This part closes the gear case of a hand chain hoist and carries the outer bearings of two gear shafts. Take the main axis and the face of the side plate as datum. The plate is 112 mm wide and 178 mm high. Four M8 studs at (±45, ±57) take nuts 13 mm across flats, and two 6 mm dowels at (±47, 0) stand 3 mm proud.

Inside turn three gears of 65 mm diameter, on the axis and at (0, ±43), and a small pinion on the axis, which reaches 43.7 mm from the plate. The bearing bushes, 22 mm outside, sit at (0, ±43) with their flanges resting 47 mm from the plate; their closed ends reach 50.5 mm and must not be what the hoist lies on. At rated load each bush is pushed outward, away from the axis, by about 2.6 kN. The case holds grease and is used outdoors; 20,000 are needed a year.

At this volume a drawn cover pays, so I use 2.5 mm DC01, blanked, drawn in three steps, pierced and painted. The dome is a plain long oval of 36 mm outer radius about the two shaft centres. That leaves 1 mm round the gears and 11.1 mm from wall to stud centre; less the 3.5 mm foot radius, an M8 nut, 7.5 mm to its corners, just sits flat.

The dome is 52 mm high, and its top is sunk 2.5 mm along the middle. The bushes sit in this dent, so their ends stay 1.5 mm below the rim that touches the ground. Each presses on the sheet with 2,600 / (22 x 2.5) = 47 MPa, which soft steel bears.

The bearings must line up with the plate, so the bush seats and the dowel holes are reamed together. The dowel holes are 6.07 mm, so that both dowels go in. The stud holes are 8.3 mm and locate nothing.

CAD program (FreeCAD, mm):

```python
"""Gear cover."""

import FreeCAD as App
import Part
from FreeCAD import Vector
from math import radians, sin, tan

PLATE = [(-56, -64, 12), (0, -94, 25), (56, -64, 12), (56, 65, 12), (12, 89, 20), (-56, 66.5, 12)]
Z_GEAR_PLATE = 52  # depth of the gear case
STAYS = [(x, y) for y in (57, -57) for x in (-45, 45)]
STAY_SEAT = 8
DOWELS = [(-47, 0), (47, 0)]
DOWEL_D = 6
DOWEL_PLAY = 0.07
PLAY = 0.3
GEAR_COVER_T, GEAR_COVER_R, GEAR_COVER_DENT = 2.5, 36, 2.5
GEAR_BUSH = (16, 22, 28, 5, 2)
COVER_BUSH = (*GEAR_BUSH[:3], 3.5, 3.5)
GEAR_AT = 43


def rounded_face(corners):
    """A flat face with the given corners (x, y, radius); radius 0 leaves a corner sharp."""
    points = [Vector(x, y, 0) for x, y, r in corners]
    bends = []
    for i, (x, y, r) in enumerate(corners):
        p = points[i]
        back = (points[i - 1] - p).normalize()
        ahead = (points[(i + 1) % len(points)] - p).normalize()
        half = back.getAngle(ahead) / 2
        length = r / tan(half)
        middle = p + (back + ahead).normalize() * (r / sin(half) - r)
        bends.append((p + back * length, middle, p + ahead * length, r))

    edges = []
    for i, (start, middle, end, r) in enumerate(bends):
        edges.append(Part.LineSegment(bends[i - 1][2], start).toShape())
        if r > 0:
            edges.append(Part.Arc(start, middle, end).toShape())
    return Part.Face(Part.Wire(edges))


def outline(corners):
    """A tall block with the given corners (x, y, radius)."""
    return rounded_face(corners).translated(Vector(0, 0, -100)).extrude(Vector(0, 0, 200))


GEARS = [(0, GEAR_AT), (0, -GEAR_AT)]
COVER_HOLES = [(STAYS, STAY_SEAT + PLAY)]
GEAR_COVER_SEATS = [(GEARS, COVER_BUSH[1]), (DOWELS, DOWEL_D + DOWEL_PLAY)]
GEAR_COVER_RIM = [(-x, y, r) for x, y, r in reversed(PLATE)]


def gear_cover_form(inset, edge=7.5, flange=3.5, emboss=22):
    """The corners (x, z, radius) of one face of the drawn shell, from the middle out: inset is 0 for the outside and t for the inside.
    edge and flange are the outer radii at top and foot; the oval emboss is sunk into the top, on slopes of 30 degrees."""
    t = GEAR_COVER_T
    r = GEAR_COVER_R - inset
    top = Z_GEAR_PLATE - inset
    foot = t - inset
    dent_r = emboss + inset * tan(radians(15))

    return [
        (0, top - GEAR_COVER_DENT, 0),
        (dent_r - GEAR_COVER_DENT * tan(radians(60)), top - GEAR_COVER_DENT, t + inset),
        (dent_r, top, 2 * t - inset),
        (r, top, edge - inset),
        (r, foot, flange + inset),
        (150, foot, 0),
    ]


# The sheet between the form's two faces, within the outline of the rim
section = rounded_face(gear_cover_form(GEAR_COVER_T) + gear_cover_form(0)[::-1])
section = section.rotated(Vector(0, 0, 0), Vector(1, 0, 0), 90).translated(Vector(0, GEAR_AT, 0))
side = section.extrude(Vector(0, -2 * GEAR_AT, 0))
end = section.revolve(Vector(0, GEAR_AT, 0), Vector(0, 0, 1), 180)
other_side, other_end = [s.rotated(Vector(0, 0, 0), Vector(0, 0, 1), 180) for s in (side, end)]
sheet = side.multiFuse([end, other_side, other_end]).removeSplitter()
cover = sheet.common(outline(GEAR_COVER_RIM))
holes = COVER_HOLES + GEAR_COVER_SEATS

for spots, d in holes:
    for x, y in spots:
        cover = cover.cut(Part.makeCylinder(d / 2, 200, Vector(x, y, -100)))

result = cover
Part.show(result)
```
